Job: the top layer of an underwater vehicle's buoyancy, for 300 m, glued on the layer below. Fill what room you can. Datum: mid-length, centreline and this layer's underside; x aft, y to starboard, mm.

A formed cover lies over it. Inside, the cover is 67 high as far aft as x −165, bends over to 44 at x 0, then falls 27 per 100. Its top is flat to 190 either side, and its front lies at x −365. On the centreline at x 108 a dimple for its vent hangs down to 3 above the datum; it is 66 across, and begins at x 90.

Keep open:
- a scanner's well, 200 across, at x −230, y −114;
- a thruster's tunnel at x −5, 220 across and 150 along, with round ends;
- the room ahead of x −305 between y −15 and 158, for bow equipment;
- the way down for two 30 mm washers at x −105, y ±155, which seat below this layer.

One per vehicle, 12 a year.

Sea water at 300 m presses with about 30 bar, so this is rigid closed-cell foam of 250 kg/m³, a grade that stands 50 bar. A lighter one would lift more and then crush. For a dozen a year it is routed from board.

The top is level at 65, 2 under the cover, as far as x −165. At 67 it would touch the cover there, and leave nothing for the glue lines below or for the formed cover's tolerance, so the cover might ride up on the foam. This room costs about 0.1 kg of lift. From x −165 the top falls in two straight slopes, which the router cuts easily, and which stay about 2 under the cover aft of x 0. The layer ends at x 88, where it is still 19 thick, and 2 short of the cover's dimple; further aft it would also run out to an edge that breaks.

It is 188 wide to either side, where the cover's top is still flat, so its sides can be plain and upright. Only to port, ahead of the well, it stops at y −140; the 0.13 litre left out there would lift about 0.1 kg.

Well and tunnel are cut straight through, and 32 holes pass the washers. Behind the tunnel a strip only 18 wide remains, and ahead of the well one of 28. The washers' holes leave 17 to the layer's sides, and the port one only 15.5 to the well. All these are weak, and need care until the layer is glued down.

CAD program (CadQuery, mm):

```python
"""Float crown."""

import math
import cadquery as cq

LENGTH = 840
INNER = 260  # how far the slope's cut reaches to either side, well past the layer
DECK_T = 20
UPPER_DECK = 330
UPPER_TOP = UPPER_DECK + DECK_T
YOKE_X = -5
COVER_TOP = 612
COVER_WALL = 3
COVER_BEND, COVER_FALL = (-165, 0), 0.27  # the top bends over between these x, and then falls
WELL_AT, WELL_D = (-230, -114), 200
TUNNEL = (220, 150)
FLOAT_BOLTS = [(-105, -155), (-105, 155)]
FLOAT_SINK = (32, 12)
FLOAT_LAYER, FLOAT_GAP = 64, 2  # thickness of each of the three layers below; this layer's room under the cover
FLOAT_CROWN = UPPER_TOP + 3 * FLOAT_LAYER
FLOAT_CROWN_PLAN = [(-358, -140), (-236, -140), (-236, -188), (88, -188), (88, 188), (-358, 188), (-358, 158), (-305, 158), (-305, -15), (-358, -15)]


def cover_height(x):
    start, end = COVER_BEND
    if x < start:
        return COVER_TOP
    return COVER_TOP - COVER_FALL * ((x - start) ** 2 / (end - start) / 2 if x < end else x - (start + end) / 2)


def float_layer(outline, tunnel, height):
    well = cq.Workplane("XY").center(*WELL_AT).circle(WELL_D / 2).extrude(height)
    slot = cq.Workplane("XY").center(YOKE_X, 0).slot2D(*tunnel, 90).extrude(height)
    return (
        cq.Workplane("XY")
        .polyline(outline)
        .close()
        .extrude(height)
        .cut(well)
        .edges("|Z")
        .filter(lambda e: abs(e.Center().x - WELL_AT[0] - WELL_D / 2) > 0.01)
        .fillet(10)
        .cut(slot)
    )


def float_slope():
    """The line (x, z) along which the foam falls away under the cover."""
    under = COVER_WALL * math.hypot(1, COVER_FALL) + FLOAT_GAP
    return [(COVER_BEND[0], COVER_TOP - COVER_WALL - FLOAT_GAP), *((x, cover_height(x) - under) for x in (COVER_BEND[1], LENGTH / 2))]


def above_slope(base):
    line = [(x, z - base) for x, z in float_slope()]
    return (
        cq.Workplane("XZ")
        .polyline([*line, (line[-1][0], COVER_TOP), (line[0][0], COVER_TOP)])
        .close()
        .extrude(INNER, both=True)
    )


height = COVER_TOP - COVER_WALL - FLOAT_GAP - FLOAT_CROWN
bolt_holes = cq.Workplane("XY").pushPoints(FLOAT_BOLTS).circle(FLOAT_SINK[0] / 2).extrude(height)

result = (
    float_layer(FLOAT_CROWN_PLAN, TUNNEL, height)
    .cut(above_slope(FLOAT_CROWN))
    .cut(bolt_holes)
)
```
